This is a servo motor's rear end piece: 3,000 a year, splash-proof, 110 °C. Front joint z = 0, output +z, y up.

- Brake housing: bore 80 H7, 5.5 deep, 88 across flats; O-ring 77 × 1.5; 5 mm pin, 4 proud, at (37.75, −23.5).
- Four M4 bolts at (−23.5, 37.75) and every 90°, reaching 7.5 past the joint, 3.9 kN hot.
- Steel bearing carrier, 42 across, z = +7 to −9, groove 3 × 1 from −2.5: 83 N radial, 90 N rearward.
- Resolver: rim 52.4 × 5, front at z = −11, turnable; three M3 at radius 29.7, at 90°, 210°, 330°.
- Four 4 mm lead tubes to z = −11, radius 34.6, at 54°, 232°, 250°, 290°.
- Two receptacles facing up at x = ±20, z = −24.5: flange 38.1, M2.5 at 29.4 pitch, barrel 28.6.
- Side walls: two wire sockets, 14 × 15. Inside: M4 earth screw.
- Rear: sealed cover at z = −43.5, four M3.

Most of this shape is a wiring room, so it is die cast in A380 round the bearing carrier, with a slide for the ports on top. Turning then finishes spigot, resolver seat and bearing seat.

A wall from z = −5 to −9 carries the carrier. Behind it the room widens to 76 mm. Its lower corners are cut off at 45°, so the lower bolts' threads lie in solid lobes. The upper corners stay square for the receptacles, and there the two bolts get bosses down to z = −15.5.

The roof stands 49 mm above the axis and is 4.5 thick. The M2.5 holes are drilled 5.3 deep, so a rib 16 wide and 3 deep keeps the inner ones blind and the room sealed.

The resolver's seat is 52.45 mm, 0.05 over its rim, so it turns but stays centred. The tubes pass through 5.8 mm cored ports. The spigot's groove leaves the O-ring 1.15, a squeeze of 23%.

The part in CadQuery (millimetres):

```python
"""Rear end bell. Its origin is on the axis at the front joint, with z toward the output and y up.

A name that ends in _AT is a distance along the axis from the motor's mounting face, which is 172 in front of that joint.
"""

from math import cos, radians, sin, tan
import cadquery as cq

FRAME = 86
BODY = 85.5
REAR_BODY = 85
LOBE_OFFSET, LOBE_R, RECESS_R = 23.5, 5, 8
LOBE_HEIGHT = BODY / 2 - LOBE_R
FRONT_L, HOUSING_L, BRAKE_HOUSING_L, REAR_L = 20, 85, 67, 43.5
HOUSING_AT = -FRONT_L
BRAKE_HOUSING_AT = HOUSING_AT - HOUSING_L
REAR_AT = BRAKE_HOUSING_AT - BRAKE_HOUSING_L
BOX_SETBACK, BOX_HEIGHT, BLEND_R, COVE = 5, 49, 2, 1.2
DRAFT, CORE_DRAFT, STOCK = 1, 1.5, 0.5
EDGE, ROOT_R = 0.5, 0.5  # lead-in chamfers, and the radius at turned shoulders
TIE_D = 4
TIES = [(-LOBE_OFFSET, LOBE_HEIGHT), (LOBE_HEIGHT, LOBE_OFFSET), (LOBE_OFFSET, -LOBE_HEIGHT), (-LOBE_HEIGHT, -LOBE_OFFSET)]
TIE_THREAD_L, TIE_BOSS_R, TIE_BOSS_TOP = 11, 3.8, 15.5
PIN = (LOBE_HEIGHT, -LOBE_OFFSET)
PIN_DEPTH = 6
PIN_DRILL = 4.8
PIN_TIGHT = 4.98
PIN_FREE = 5.2
SPARE_LOBES = [(y, x) for x, y in TIES if (y, x) != PIN]
LOBE_CORE_D = 5.6
PIN_CORE_D = 4.5
TIE_CORE_D = 3
BORE, SPIGOT_D, SPIGOT_BORE, SPIGOT_L = 80, 79.95, 75, 4.5
GLAND_W = 2
GLAND_DEPTH = 1.15
GLAND_SETBACK = 0.9
REAR_BEARING_AT = -166
REAR_INSERT_D = 42
REAR_INSERT_L = 16
REAR_INSERT_LEAD = 1
REAR_KEYING = (-9.5, 3, 1)
REAR_INSERT_AT = REAR_BEARING_AT + REAR_INSERT_LEAD
REAR_WALL, REAR_FLOOR, REAR_BOSS_R, REAR_BOSS_TOP = -5, -9, 24.5, 3
CLAMP_ANGLES = (90, 210, 330)  # of the resolver's clamps
RESOLVER_AT = -183
RESOLVER_RIM_L = 5
RESOLVER_SEAT_D, RESOLVER_RING_D, RESOLVER_LEDGE_D = 52.45, 60, 48
CLAMP_R = 29.7
CLAMP_HEEL = 0.8
CLAMP_BOSS_R = 3.5
CLAMP_BITE = 0.2  # left under the heel when the clamp meets the resolver's rim
CLAMP_SCREW_D = 3
CLAMP_THREAD_L = 7
CLAMP_FACE = RESOLVER_AT - REAR_AT - RESOLVER_RIM_L + CLAMP_HEEL + CLAMP_BITE
ROOM_HALF, ROOM_TOP, ROOM_SLANT, ROOM_CORNER_R = 38, 44.5, 39, 10
ROOF_RIB_W, ROOF_RIB_H = 16, 3  # it keeps the inner receptacle screws' holes blind
COVER_LIP_H = 1.2
COVER_SCREW_D = 3
COVER_THREAD_L = 7
COVER_SCREW_INSET = 3.6
COVER_SCREWS = [(s * x, y) for s in (-1, 1) for x, y in ((REAR_BODY / 2 - COVER_SCREW_INSET, BOX_HEIGHT - COVER_SCREW_INSET), (LOBE_OFFSET + 1, -LOBE_HEIGHT - 1))]
EARTH = (-30, 29)
EARTH_BOSS_R = 4.2
EARTH_SCREW_D = 4
EARTH_THREAD_L = 7.2
PHASE_ANGLES, SIGNAL_ANGLE = (232, 250, 290), 54
TUBE_PORT_D, TUBE_PORT_R = 5.8, 34.1  # in the rear end bell
SHELL_20 = (38.1, 29.4, 31.75, 1.41, 20.7, 28.6)  # 1 1/4-18 UNEF
SHELL_SCREW_D = 2.5
SHELL_THREAD_L = 4.4
PORT_PLAY = 1
PORT_X = 20
PORT_AT = -196.5
PORT_FLOOR = 40.7
PITCHES = {2.5: 0.45, 3: 0.5, 4: 0.7, 5: 0.8}


def polar(r, angle):
    return r * cos(radians(angle)), r * sin(radians(angle))


def lean(length, angle=DRAFT):
    return length * tan(radians(angle))


def top_plane(height):
    """A plane that looks up, with x as the piece's and y toward the rear."""
    return cq.Plane((0, height, 0), (1, 0, 0), (0, 1, 0))


def facing(spot, z, way):
    """The plane at a spot on an end face that looks that way along the axis."""
    return cq.Plane((*spot, z), (1, 0, 0), (0, 0, way))


def spread(solid, plane, spots):
    """Copies of a solid at those spots on the plane."""
    return cq.Workplane(plane).pushPoints(spots).eachpoint(lambda loc: solid.moved(loc), True)


def outline(points):
    """A polygon; a third number rounds that corner."""
    sketch = cq.Sketch().polygon([p[:2] for p in points] + [points[0][:2]])
    for p in points:
        if len(p) == 3:
            corner = cq.selectors.NearestToPointSelector((*p[:2], 0))
            sketch = sketch.reset().vertices(corner).fillet(p[2])
    return sketch.reset()


def section(points):
    """Half of a round piece, from (radius, z) corners."""
    return cq.Workplane("XZ").placeSketch(outline(points))


def ring(inner, outer, z0, z1):
    return section([(inner, z0), (outer, z0), (outer, z1), (inner, z1)])


def fourfold(quarter):
    points = []
    for _ in range(4):
        points += quarter
        quarter = [(-y, x, r) for x, y, r in quarter]
    return points


def lobed(across):
    """The body's corners at that width across the flats."""
    half, grow = across / 2, (across - BODY) / 2
    lobe, root = LOBE_R + grow, RECESS_R - grow
    inner = LOBE_OFFSET + lobe
    return fourfold([(half, inner, lobe), (inner, inner, root), (inner, half, lobe)])


def drafted(across, wide, narrow, angle=DRAFT):
    """The lobed body, that width across the flats at z = wide, and leaning in toward z = narrow."""
    length = narrow - wide
    end = outline(lobed(across - 2 * lean(length, angle)))
    return (
        cq.Workplane("XY", origin=(0, 0, wide))
        .placeSketch(outline(lobed(across)), end.moved(cq.Location((0, 0, length))))
        .loft(ruled=True)
    )


def room():
    """The wiring room's outline: square above, and with its lower corners cut off inside the lobes."""
    half, top, corner = ROOM_HALF, ROOM_TOP, ROOM_CORNER_R
    knee = ROOM_SLANT / sin(radians(45)) - half
    side = [(knee, -half, corner), (half, -knee, corner), (half, top, corner)]
    return outline(side + [(-x, y, r) for x, y, r in side[::-1]])


def shell_screws(shell, x, y):
    return [(x + i * shell[1] / 2, y + j * shell[1] / 2) for i in (-1, 1) for j in (-1, 1)]


def spigot_edge(face, way):
    """The turned outline of a spigot that stands on that face and points that way, from its tip outward."""
    r, tip = SPIGOT_D / 2, face + way * SPIGOT_L
    return [(SPIGOT_BORE / 2 - 1, tip), (r - EDGE, tip), (r, tip - way * EDGE), (r, face, ROOT_R), (FRAME * 0.62, face)]


def spigot_stock(face, way, d=BORE, length=SPIGOT_L):
    """A spigot or pilot as it is cast."""
    r, root, tip = d / 2 + STOCK, face + way * STOCK, face + way * (length + STOCK)
    return section([(0, face), (r + 1.1, face), (r + 1.1, root), (r + 0.2, root, 0.7), (r, tip), (0, tip)])


def spigot_waste(face, way):
    edge = spigot_edge(face, way)
    beyond = face + way * (SPIGOT_L + 2)
    return section([*edge, (edge[-1][0], beyond), (edge[0][0], beyond)])


def spigot_gland(face, way):
    return ring(BORE / 2 - GLAND_DEPTH, BORE / 2 + 1, face + way * GLAND_SETBACK, face + way * (GLAND_SETBACK + GLAND_W))


def tapped(plane, spots, d, length):
    """Blind tapped holes, drilled two pitches past the thread."""
    core = d - PITCHES[d]
    depth = length + 2 * PITCHES[d]
    hole = section([(0, 0), (d / 2, 0), (d / 2, -length), (core / 2, -length), (core / 2, -depth), (0, -depth - 0.3 * core)]).revolve()
    return spread(hole.val(), plane, spots)


def pin_hole(plane, d):
    """Reamed where the pin is tight, and only drilled where it is free."""
    r, depth = (PIN_DRILL if d == PIN_TIGHT else d) / 2, PIN_DEPTH + 0.6
    reamed = [(d / 2, -PIN_DEPTH), (r, -PIN_DEPTH)] if d == PIN_TIGHT else []
    hole = section([(0, 0), (d / 2 + 0.3, 0), (d / 2, -0.3), *reamed, (r, -depth), (0, -depth - 0.6 * r)]).revolve()
    return spread(hole.val(), plane, [(0, 0)])


def cored(spots, d, mouth, end):
    """Tapered holes along the axis, d across at their mouths."""
    depth = mouth - end
    core = cq.Solid.makeCone(d / 2 - lean(depth), d / 2, depth)
    return spread(core, facing((0, 0), end, 1), spots)


TUBE_PORTS = [polar(TUBE_PORT_R, a) for a in (*PHASE_ANGLES, SIGNAL_ANGLE)]


def keying(d, front, width, depth):
    return ring(d / 2 - depth, d / 2 + 1, front, front - width)


def port(shell, spot, top, floor):
    """The cored opening under a receptacle."""
    r, height = (shell[5] + PORT_PLAY) / 2, top + STOCK - floor
    core = cq.Solid.makeCone(r, r + lean(height, 2 * CORE_DRAFT), height)
    return spread(core, top_plane(floor), [spot])


REAR_INSERT_SKIN = [(REAR_INSERT_D / 2 - EDGE, 0), (REAR_INSERT_D / 2, -EDGE), (REAR_INSERT_D / 2, -REAR_INSERT_L)]
PORTS = [(s * PORT_X, REAR_AT - PORT_AT) for s in (-1, 1)]  # on top_plane: power, feedback
RESOLVER_SEAT = [(RESOLVER_SEAT_D / 2 + EDGE, CLAMP_FACE), (RESOLVER_SEAT_D / 2, CLAMP_FACE + EDGE), (RESOLVER_SEAT_D / 2, RESOLVER_AT - REAR_AT, ROOT_R), (RESOLVER_LEDGE_D / 2 - 1, RESOLVER_AT - REAR_AT)]
CLAMPS = [polar(CLAMP_R, a) for a in CLAMP_ANGLES]
CLAMP_FACE_R = CLAMP_R + CLAMP_BOSS_R + 1


def rear_insert_body():
    body = section([(0, 0), *REAR_INSERT_SKIN, (0, -REAR_INSERT_L)]).revolve()
    return body.cut(keying(REAR_INSERT_D, *REAR_KEYING).revolve())


def rear_bell_casting():
    rear, tip, rim = -REAR_L - STOCK, SPIGOT_L + STOCK, CLAMP_FACE - STOCK
    half, inner = REAR_BODY / 2 + lean(STOCK), SPIGOT_BORE / 2
    ledge = RESOLVER_AT - REAR_AT - STOCK
    narrow = half - lean(-rear - BOX_SETBACK)
    box = (
        cq.Workplane(top_plane(0))
        .polyline([(-half, -rear), (-narrow, BOX_SETBACK), (narrow, BOX_SETBACK), (half, -rear)])
        .close()
        .extrude(BOX_HEIGHT + STOCK)
        .edges()
        .filter(lambda e: e.Center().z > rear + 1 and e.Center().y > 1)
        .fillet(BLEND_R)
    )
    # blends the neck into the box's front
    cove = drafted(2 * (narrow + COVE), -BOX_SETBACK, 2 * COVE - BOX_SETBACK, 40).intersect(
        cq.Workplane("XY").box(2 * (narrow - BLEND_R), BOX_HEIGHT, REAR_L, centered=(True, False, True))
    )
    hollow = (
        cq.Workplane("XY", origin=(0, 0, rear))
        .placeSketch(room())
        .extrude(REAR_FLOOR - rear, taper=CORE_DRAFT)
        .faces(">Z")
        .edges()
        .fillet(1)
    )
    rib_end = COVER_LIP_H + 0.6 - REAR_L
    rib = (
        cq.Workplane("XY", origin=(0, ROOM_TOP + ROOF_RIB_H / 2, rib_end))
        .placeSketch(cq.Sketch().rect(ROOF_RIB_W, 3 * ROOF_RIB_H).vertices().fillet(2).reset())
        .extrude(REAR_FLOOR - rib_end, taper=-CORE_DRAFT)
    )
    hollow = hollow.cut(rib)

    part = drafted(2 * half, rear, STOCK).union(box).union(cove).union(spigot_stock(0, 1).revolve())
    part = part.cut(
        section([(0, tip), (inner, tip), (inner - lean(tip - REAR_WALL, 2 * CORE_DRAFT), REAR_WALL, 1), (REAR_BOSS_R + 0.4, REAR_WALL, 1.5),
                 (REAR_BOSS_R, REAR_BOSS_TOP), (0, REAR_BOSS_TOP)]).revolve()
    )
    part = part.cut(hollow)
    # bosses for the resolver's clamps, the earth lug and the two upper tie bolts
    for spots, r, top in ((CLAMPS, CLAMP_BOSS_R, rim), ([EARTH], EARTH_BOSS_R, CLAMP_FACE), (TIES[:2], TIE_BOSS_R, -TIE_BOSS_TOP)):
        height = REAR_FLOOR + 1 - top
        boss = cq.Solid.makeCone(r, r + lean(height, 2), height)
        part = part.union(spread(boss, facing((0, 0), top, 1), spots))
    # the resolver's seat
    seat, ring_r = RESOLVER_SEAT_D / 2 - STOCK, RESOLVER_RING_D / 2
    part = part.union(
        section([(0, REAR_FLOOR + 1), (ring_r + 1.1, REAR_FLOOR + 1), (ring_r + 1.1, REAR_FLOOR), (ring_r + 0.4, REAR_FLOOR, 0.7), (ring_r, rim), (0, rim)]).revolve()
    )
    part = part.cut(
        section([(0, REAR_FLOOR), (RESOLVER_LEDGE_D / 2 - 0.2, REAR_FLOOR, 0.7), (RESOLVER_LEDGE_D / 2, ledge), (seat - 0.2, ledge), (seat, rim), (0, rim)]).revolve()
    )
    part = part.cut(rear_insert_body().translate((0, 0, REAR_INSERT_AT - REAR_AT)))
    part = part.cut(cored(TUBE_PORTS, TUBE_PORT_D, REAR_WALL + 1.5, REAR_FLOOR))
    for spot in PORTS:
        part = part.cut(port(SHELL_20, spot, BOX_HEIGHT, PORT_FLOOR))
    for spots, d in ((TIES, TIE_CORE_D), ([PIN], PIN_CORE_D), (SPARE_LOBES, LOBE_CORE_D)):
        part = part.cut(cored(spots, d, STOCK, REAR_FLOOR + 2.5))
    return part


part = rear_bell_casting()
part = part.cut(spigot_waste(0, 1).revolve())
part = part.cut(spigot_gland(0, 1).revolve())
# the rear and top faces are milled flat
part = part.intersect(
    cq.Workplane("XY", origin=(0, BOX_HEIGHT - FRAME, -REAR_L)).box(2 * FRAME, 2 * FRAME, FRAME, centered=(True, True, False))
)
part = part.cut(
    section([(0, CLAMP_FACE - 1), (CLAMP_FACE_R, CLAMP_FACE - 1), (CLAMP_FACE_R, CLAMP_FACE), *RESOLVER_SEAT, (0, RESOLVER_SEAT[-1][1])]).revolve()
)
part = part.cut(tapped(facing((0, 0), 0, 1), TIES, TIE_D, TIE_THREAD_L))
part = part.cut(pin_hole(facing(PIN, 0, 1), PIN_FREE))
for spots, z, d, length in ((CLAMPS, CLAMP_FACE, CLAMP_SCREW_D, CLAMP_THREAD_L), ([EARTH], CLAMP_FACE, EARTH_SCREW_D, EARTH_THREAD_L),
                            (COVER_SCREWS, -REAR_L, COVER_SCREW_D, COVER_THREAD_L)):
    for spot in spots:
        part = part.cut(tapped(facing(spot, z, -1), [(0, 0)], d, length))
for spot in PORTS:
    part = part.cut(tapped(top_plane(BOX_HEIGHT), shell_screws(SHELL_20, *spot), SHELL_SCREW_D, SHELL_THREAD_L))

result = part
```
